The charge-air hoses of a diesel engine push its separately mounted cooling pack away, and this part holds the pack's top back from the engine against 635 N at full boost. From an M10 tapped hole in the cylinder head's upright front face, which is free for 47 mm below that hole, the M10 hole in the end of a 40 mm rubber buffer lies 280 mm forward and 269 mm up, in the same upright plane. Between them are a fan guard, 48 mm forward and up to 152 mm high, a shroud that rises from 194 mm high at 156 mm forward to 236 mm at 188 mm, and a cooler 240 mm high; the engine shakes and may settle 4 mm on its mounts, and 400 stays are needed a year.

The pull acts high above the only bolt on the engine, so the stay's foot decides the design. It is laser-cut and folded from 7.94 mm S235 and powder coated.

- **Heel:** the foot bears on the cylinder head 40 mm below the bolt and 309 mm below the pull. The bolt takes 635 x 309 / 40 = 4.9 kN.
- **Upright:** at the bolt the moment is 635 x 269 = 171 N m. A flat strap 58 mm wide, less its 11 mm hole, would see 171,000 / (47 x 7.94² / 6) = 346 MPa and yield. Folded to an angle 42 mm deep, the section has about 3,300 mm³ and sees 52 MPa in plain bending.
- **Arm:** it climbs over guard and shroud and passes 11 mm above the cooler. It is 36 mm high and runs 36 mm beside the pull, which bends it with 635 x 36 / (36 x 7.94² / 6) = 60 MPa.
- **Head:** an upright slot of 19 x 11 mm lets the stay be bolted up wherever the engine has settled.

CAD program (OpenSCAD, mm):

```openscad
// Radiator stay, where it sits on the set: the origin is on the floor under the middle of the skid's rear end, x points rearward and z up.
// The tapped hole in the cylinder head's front face lies at [-1652, -40, 1054].

$fn = 192;
eps = 0.01;

FOOT_T = 7.94;
SET_X = -1050;
BLOCK_X = [-605, -115];
SHROUD_X = -1808;
GUARD_X = -1700;
STAY_BOSS_X = -1962;
BUFFER_L = 30;
// on the cylinder head and on the buffer
STAY_FOOT = [SET_X + BLOCK_X[0] + 3, 1054];
STAY_HEAD = [STAY_BOSS_X + BUFFER_L, 1323];
STAY_TAB = [58, 36];
STAY_BOLT_Y = -40;
STAY_UPRIGHT_Z = [1014, 1255];  // an angle, whose heel bears on the cylinder head against the thrust of the charge hoses
BEND_RADIUS = 10;  // inside the fold
CLEARANCE = 11;  // for M10

foot_x = STAY_FOOT[0];
foot_z = STAY_FOOT[1];
head_x = STAY_HEAD[0];
head_z = STAY_HEAD[1];
tab = STAY_TAB[0];
height = STAY_TAB[1];
low = STAY_UPRIGHT_Z[0];
knee = STAY_UPRIGHT_Z[1];
chin = head_z - height / 2;
top = head_z + height / 2;
front = GUARD_X + 6;
brow = SHROUD_X - 22;
bend = 20;

function xy(p) = [p[0], p[1]];
function unit(v) = v / norm(v);

// The points of an arc of radius r, tangent to both sides of the corner p.
function blend(before, p, after, r) =
    let (
        a = unit(before - p),
        b = unit(after - p),
        half = acos(a * b) / 2,
        centre = p + unit(a + b) * r / sin(half),
        from = p + a * r / tan(half) - centre,
        to = p + b * r / tan(half) - centre,
        start = atan2(from[1], from[0]),
        sweep = (atan2(to[1], to[0]) - start + 540) % 360 - 180,
        steps = ceil(abs(sweep) * $fn / 360)
    )
    [for (i = [0 : steps])
        centre + r * [cos(start + sweep * i / steps), sin(start + sweep * i / steps)]];

// A polygon from corners [u, v] or [u, v, radius].
module outline(points) {
    n = len(points);
    polygon([
        for (k = [0 : n - 1])
            let (p = points[k])
            each len(p) > 2
                ? blend(xy(points[(k + n - 1) % n]), xy(p), xy(points[(k + 1) % n]), p[2])
                : [p]
    ]);
}

// Folded sheet, open towards -y.
module sheet() {
    translate([0, 0, low - eps])
        linear_extrude(top - low + 2 * eps)
            outline([
                [foot_x, -tab],
                [foot_x, 0, BEND_RADIUS + FOOT_T],
                [head_x, 0, BEND_RADIUS + FOOT_T],
                [head_x, -tab],
                [head_x + FOOT_T, -tab],
                [head_x + FOOT_T, -FOOT_T, BEND_RADIUS],
                [foot_x - FOOT_T, -FOOT_T, BEND_RADIUS],
                [foot_x - FOOT_T, -tab]
            ]);
}

// The stay's shape as seen along y.
module side() {
    translate([0, eps, 0])
        rotate([90, 0, 0])
            linear_extrude(tab + 2 * eps)
                outline([
                    [foot_x + eps, low],
                    [foot_x + eps, knee],
                    [foot_x - bend, knee],
                    [brow + 5, top, 60],
                    [head_x - eps, top],
                    [head_x - eps, chin],
                    [brow - 5, chin, 30],
                    [front, 1218, 30],
                    [front, low, 16]
                ]);
}

// A bolt hole through a tab whose low side is at x.
module bolt_hole(x, z) {
    translate([x - eps, STAY_BOLT_Y, z])
        rotate([0, 90, 0])
            cylinder(d = CLEARANCE, h = FOOT_T + 2 * eps);
}

difference() {
    intersection() {
        sheet();
        side();
    }
    bolt_hole(foot_x - FOOT_T, foot_z);
    // for the sag of the engine's mounts
    hull()
        for (dz = [-4, 4])
            bolt_hole(head_x, head_z + dz);
}
```
